A robot parks its spare tools in an arm that hangs from a rib under its beam. This part joins arm and rib. Measure from the rib's lower front edge, to the rear and downwards.

- The rib is 44 mm wide at its lower face. Its rear flank leans forward as it rises, 5.8 mm in 7 mm, with an open groove behind it, 7 mm deep and 11.5 mm wide at its mouth.
- A separate jaw grips the front flank. It is drawn in by one M4 screw, 9 mm down at mid width and 6 mm into this part, and clamps with at least 0.9 kN. Its back stands at −2.5 mm.
- The parking arm's top face is 16 mm down and 71 mm wide. It has M5 threads at 8.3 and 33.7 mm, 31 mm from its right side as seen from the front.
- The robot pushes tools home sideways with 45 N, up to 279 mm in front of the rib's middle. If a tool jams, the push can reach 110 N for a moment.
- Under the rib, nothing may stand above the face that meets it.
- Make 150 a year. The robot's seven other claws have the same section and are 26 mm long.

The sideways push is what sizes this part. It twists the joint with 45 × 0.279 = 12.6 N·m about the vertical. A clamp of 0.9 kN resists at most half its length times that force. A length of 26 mm would give 11.7 N·m and slip round; 60 mm gives 27 N·m, and still fits on the arm. A jam gives 110 × 0.279 = 31 N·m, which could turn the arm if the clamp holds no more than its 0.9 kN; that is to be tested.

The section is constant, so the claw is sawn from a 6063 extrusion and anodised. The body is 16 mm high and fills the space between rib and arm. At the rear a tooth rises 6 mm into the groove, with a face that matches the flank. As the jaw closes, both flanks draw the rib down on to the flat top.

Two M5 screws go down into the arm. Their heads are countersunk, so the top stays flat. The jaw's M4 thread is in the front face, which stands 2 mm ahead of the rib. No cable passes here, so the body stays solid between the two screws. The 14 mm hole that takes a cable in one of the other claws would leave only 0.1 mm of the flat top beside each countersink, an edge that burrs or breaks in drilling.

The model, in CadQuery:

```python
"""Wide claw. x runs to the right from mid width, y to the rear and z up; the rib's lower front edge is at y = 353, z = 744."""

import cadquery as cq

BEAM_Z = (744, 836)
LEG_Y = 374
CLAW_Z = 728
PARK_CLAW_W = 60
CLAW_HOLES = (LEG_Y - 12.7, LEG_Y + 12.7)
CLEAR = {2.9: 3.4, 3: 3.4, 3.5: 3.9, 4: 4.5, 5: 5.5, 6: 6.6}

DOVETAIL = (353, 397)  # the rib under the beam that all claws grip


def hook(y, way):
    """The tooth that bears on a flank of the dovetail."""
    z = BEAM_Z[0]
    return [(y, z), (y + 4.5 * way, z + 5.4), (y + 4.5 * way, z + 6), (y - 6 * way, z + 6)]


width = PARK_CLAW_W

z = BEAM_Z[0]
part = (
    cq.Workplane("YZ")
    .polyline([(351, CLAW_Z), (351, z), *hook(DOVETAIL[1], -1), (DOVETAIL[1] + 6, CLAW_Z)])
    .close()
    .extrude(width / 2, both=True)
    .edges("|X and (<Y or <Z)")
    .fillet(0.5)
)

# countersunk screw holes
part = (
    part.copyWorkplane(cq.Workplane("XY", origin=(0, 0, z)))
    .pushPoints([(0, y) for y in CLAW_HOLES])
    .cskHole(CLEAR[5], 2 * 1.12 * 5, 90)
)

# bore from the front into the first screw hole
part = (
    part.copyWorkplane(cq.Workplane("XZ", origin=(0, 351, CLAW_Z + 7)))
    .circle(4 / 2)
    .cutBlind(-(CLAW_HOLES[0] - 351))
)

result = part
```
